The electrical room in a robot's base is open downward and is shut by a round cover of 2 mm steel sheet, 536 mm across. Between cover and casting this part must seal against dust and oil from the hall floor. Sixteen M5 screws hold the cover on a 516 mm circle. The casting offers a flat machined seat around an opening of about 492 mm. That seat lies 10 mm above the faces of the four pads on which the base stands, and 4 mm above the casting's underside between them. Neither the cover nor its 5 mm high screw heads may reach down past the pads' faces. Each robot has one, and 400 robots are built a year.

A thin cover can't press hard between its screws, which stand 101 mm apart, so the seal must be soft and flat. NBR sheet of 2 mm does this and resists oil. Squeezed to 1.6 mm, it makes a stack of 1.6 + 2 + 5 = 8.6 mm with cover and screw heads, which ends 1.4 mm above the pads' faces.

The ring matches the cover's 536 mm outside. Inside it is 496 mm, about 2 mm clear of the opening's edge all round, so it lies wholly on its seat. The rim is thus 20 mm wide, with the 5.5 mm screw holes in the middle and 7 mm of rubber on both sides of them.

It is laser-cut in one piece, because a joint in the ring would be the first place to leak. How well it seals midway between screws is to be tested.

CAD program (build123d, mm):

```python
"""Base gasket."""

import math
from collections import namedtuple
from build123d import *

GROOVE_W = 4
PITCH = {3: 0.5, 4: 0.7, 5: 0.8, 6: 1, 8: 1.25, 10: 1.5, 12: 1.75, 16: 2, 20: 2.5}
CLEAR = {3: 3.4, 4: 4.5, 5: 5.5, 6: 6.6, 8: 9, 10: 11, 12: 13.5, 16: 17.5, 20: 22}
GASKET_T = 2
X, Y, Z, O = Vector(1, 0, 0), Vector(0, 1, 0), Vector(0, 0, 1), Vector(0, 0, 0)


def polar(r, angle):
    return r * math.cos(math.radians(angle)), r * math.sin(math.radians(angle))


def circle(d, count, start=0):
    return [polar(d / 2, start + 360 * k / count) for k in range(count)]


def plane(at, out):
    """The plane at a point that looks along out; its x runs along the part's x where it can."""
    out = Vector(out)
    return Plane(at, x_dir=X if abs(out.X) < 1e-6 else Y if abs(out.Y) < 1e-6 else Z, z_dir=out)


def spots(at, out, pattern):
    return [plane(at, out).from_local_coords((a, b, 0)) for a, b in pattern]


def outline(corners):
    """A closed outline through corners (x, y) or (x, y, radius)."""
    points, ends, edges = [Vector(c[0], c[1]) for c in corners], [], []
    for k, p in enumerate(points):
        a, b = (points[k - 1] - p).normalized(), (points[(k + 1) % len(points)] - p).normalized()
        r, half = corners[k][2] if len(corners[k]) > 2 else 0, math.radians(a.get_angle(b)) / 2
        ends.append((p + a * (r / math.tan(half)), p + (a + b).normalized() * (r / math.sin(half) - r), p + b * (r / math.tan(half))) if r else (p,))
    for here, there in zip(ends, ends[1:] + ends[:1]):
        if len(here) == 3:
            edges.append(Edge.make_three_point_arc(*here))
        edges.append(Edge.make_line(here[-1], there[0]))
    return Wire(edges)


def turned(profile, at=O, axis=Z):
    """A profile of (radius, height[, fillet]) revolved about an axis."""
    with BuildPart() as body:
        revolve(Plane.XZ * Face(outline(profile)), Axis.Z)
    return plane(at, axis) * body.part.solid()


def drum(d, h0, h1, at=O, axis=Z, bore=0):
    return turned([(bore / 2, h0), (d / 2, h0), (d / 2, h1), (bore / 2, h1)], at, axis)


def prism(wire, h0, h1, at=O, axis=Z):
    return plane(at, axis) * Solid.extrude(Pos(0, 0, h0) * Face(wire), Z * (h1 - h0))


Seat = namedtuple("Seat", "what at out d high cored mouth beyond", defaults=(0, 0, 0))
Mouth = namedtuple("Mouth", "what at out d")
RingSlot = namedtuple("RingSlot", "what at out ring")
Flat = namedtuple("Flat", "what at out w h high corner band", defaults=(0, 0))
Groove = namedtuple("Groove", "what at out bore high")
Undercut = namedtuple("Undercut", "what start d z0 z1")   # plunged on the lathe from the diameter "start" to d, outside or in a bore
LEAD_IN, MILL_R = 0.8, 10


def flat_corners(cut):
    w, h, c = cut.w / 2, cut.h / 2, cut.corner
    if not c:
        return [(w, -h), (w, h), (-w, h), (-w, -h)]
    return [(w, c - h), (w, h - c), (w - c, h), (c - w, h), (-w, h - c), (-w, c - h), (c - w, -h), (w - c, -h)]


def pitch_of(cut):
    return cut.fine or PITCH[cut.d]


def drill_d(cut):
    return round(cut.d - pitch_of(cut) + 0.001, 1) if cut.kind == "tapped" else cut.d - 0.2 * (cut.kind == "reamed")


def drilled_depth(cut):
    return cut.depth + (3 * pitch_of(cut) if cut.kind == "tapped" else 2 * (cut.kind == "reamed"))


def removed(cut):
    """The room that a machined feature takes."""
    if isinstance(cut, Flat):
        return [prism(outline([(*p, MILL_R) for p in flat_corners(cut)]), 0, cut.high, cut.at, cut.out)]
    if isinstance(cut, Groove):
        return [drum(cut.bore + 2 * GROOVE_W, 0, cut.high + 0.5, cut.at, cut.out, cut.bore)]
    if isinstance(cut, RingSlot):
        return [drum(cut.ring.groove, 0, cut.ring.slot, cut.at, cut.out)]
    if isinstance(cut, Undercut):
        return [drum(cut.d, cut.z0, cut.z1) if cut.d > cut.start else drum(cut.start + 1, cut.z0, cut.z1, bore=cut.d)]
    r = cut.d / 2
    if isinstance(cut, Mouth):
        return [turned([(0, -LEAD_IN - 1), (r - 1, -LEAD_IN - 1), (r + LEAD_IN + 0.2, 0.2), (0, 0.2)], cut.at, cut.out)]
    if isinstance(cut, Seat):
        lead = [(r, cut.mouth - LEAD_IN), (r + LEAD_IN + 0.2, cut.mouth + 0.2), (0, cut.mouth + 0.2)] if cut.mouth else [(r, cut.high), (0, cut.high)]
        return [turned([(0, -cut.beyond), (r, -cut.beyond), *lead], cut.at, cut.out)]
    core = drill_d(cut) / 2
    end, point = drilled_depth(cut), 0 if cut.kind == "flat" else core * math.tan(math.radians(31 if cut.kind in ("reamed", "pilot") else 20))
    step = [(core, -end), (core, -cut.depth)] if core < r else []
    return [turned([(0, -end - point), *step, (r, -cut.depth), (r, 0.5), (0, 0.5)], p, cut.out) for p in spots(cut.at, cut.out, cut.pattern)]


def machine(cuts):
    """Takes machined features out of the part that is being built."""
    if cuts:
        add([room for cut in cuts for room in removed(cut)], mode=Mode.SUBTRACT, clean=False)


BASE_COVER_D = 536
BASE_COVER_BOLTS = circle(516, 16, 11.25)


def rounds(pattern, d):
    return [Pos(*p) * Wire.make_circle(d / 2) for p in pattern]


wire = Wire.make_circle(BASE_COVER_D / 2)
thickness = GASKET_T
windows = rounds(BASE_COVER_BOLTS, CLEAR[5]) + rounds([(0, 0)], BASE_COVER_D - 40)
cuts = ()

with BuildPart() as piece:
    with BuildSketch():
        add(Face(wire))
        for window in windows:
            add(Face(window), mode=Mode.SUBTRACT)
    extrude(amount=thickness)
    machine(cuts)

result = piece.part
```
